We need the sole of a walking robot's foot: the piece that touches rock, concrete and mud. Each machine has six, so twelve a year, plus spares, because they wear.

It is carried by a metal plunger. Datum: the plunger's flat rim, 52 mm across, facing down at z = 0. A 20 mm stud stands out of the rim, straight to z = −9 and then domed with a 10 mm radius to z = −19. The ground contact must be at z = −28.

The foot carries up to 2,000 N along the plunger and 500 N sideways, and about 1,750 N at every loaded step. The leg leans as it walks, so contact wanders round the end. Under load the plunger draws the tip up to 15 mm upward into a 55 mm bore, whose mouth is 3 mm above the rim.

Grip and wear on stone call for rubber, and 1,750 N at every step for a hard one: polyurethane of 97 Shore A. At 2,000 N the stud presses on it with 2,000 / 314 mm² = 6.4 MPa.

The end is a ball of 19 mm radius about the same centre as the stud's dome. The rubber between them is therefore 9 mm thick whichever way the leg leans, and the foot feels equally stiff. I expect 1,750 N to squash it by about 1.5 mm, to be tested.

Above the ball a skirt widens from 44 to 51 mm. It gives a broad face to bond to the rim, and still enters the 55 mm bore with 2 mm to spare all round.

The tip is pressed from one charge in a simple two-part mould, parted at the flat top. Every outside diameter shrinks downward from there, so nothing locks it in.

The part in CadQuery (millimetres):

```python
"""Foot tip. Polyurethane rubber, 97 Shore A. It lies 9 thick all round the plunger's dome, however the shank leans; 1750 N squash it by 1.5, a sixth."""

import math
import cadquery as cq

SHANK = 600
EDGE = 0.5  # the skirt's top stops this far inside the rim's edge
SHANK_BACK = 65
SHANK_BOTTOM = (105, 27)
FOOT_X = (SHANK_BACK + SHANK_BOTTOM[0]) / 2
TIP_Z = -round(math.sqrt(SHANK**2 - FOOT_X**2))
TIP_D, TIP_CONE, SKIRT_D, TIP_TOP = 38, 44, 52, -566  # ball, skirt's lower end, plunger's rim, and the rim's height in the leg; the skirt draws back into the 55 bore
DOME_R = 10  # the plunger's dome, about the same centre as the tip's ball
DOME_Z = TIP_Z + TIP_D / 2

ball, centre = TIP_D / 2, DOME_Z - TIP_TOP
diagonal = math.sqrt(0.5)
tip = (
    cq.Workplane("XZ")
    .moveTo(0, centre - ball)
    .threePointArc((ball * diagonal, centre - ball * diagonal), (ball, centre))
    .lineTo(TIP_CONE / 2, centre)
    .lineTo(SKIRT_D / 2 - EDGE, 0)
    .lineTo(DOME_R, 0)
    .lineTo(DOME_R, centre)
    .threePointArc((DOME_R * diagonal, centre - DOME_R * diagonal), (0, centre - DOME_R))
    .close()
    .revolve(360, (0, 0), (0, 1))
)

result = tip
```
